Three melt probes stand beside the hanging tube of a robot's ladle, and this piece holds them off it. It spans the 108 mm between the surface of the tube, 100 mm in diameter and of 6061 aluminium, and the end face of a 35 mm square bar of the same metal. The bar and probes weigh about 2 kg with their centre 200 mm from the tube's surface, and jolts may triple that load; the place is about 300 mm above molten aluminium, and 200 a year are wanted.

Both neighbours are 6061, so a short piece of the same alloy can be welded straight between them, without screws to work loose in the heat.

I saw it from flat bar, 15 by 30 mm and 108 mm long, and stand it on edge. The jolted load gives 3 × 2 × 9.81 × 0.2 = 12 N m at the tube. On edge that is 5 MPa; the same moment sideways, when the arm swings, is 11 MPa. Both leave ample room for the softening that welding causes.

The section is smaller than the 35 mm bar, so there is a step all round for the fillet weld.

The end at the tube is cut square. Over a width of 15 mm the round tube falls away by only 0.6 mm at the edges, which the weld fills, so a shaped cut is not worth making.

CAD program (CadQuery, mm):

```python
"""Probe arm, drawn where it sits on the ladle: z runs up the tube's axis, y out toward the bar. The origin is on that axis, 467 above the middle of the arm."""

import cadquery as cq

TUBE_D = 100
PROBE_Z = -467
PROBE_ARM = (15, 30)
PROBE_BAR_FROM = 158

result = cq.Workplane("XY", origin=(0, TUBE_D / 2, PROBE_Z)).box(
    PROBE_ARM[0], PROBE_BAR_FROM - TUBE_D / 2, PROBE_ARM[1], centered=(True, False, True)
)
```
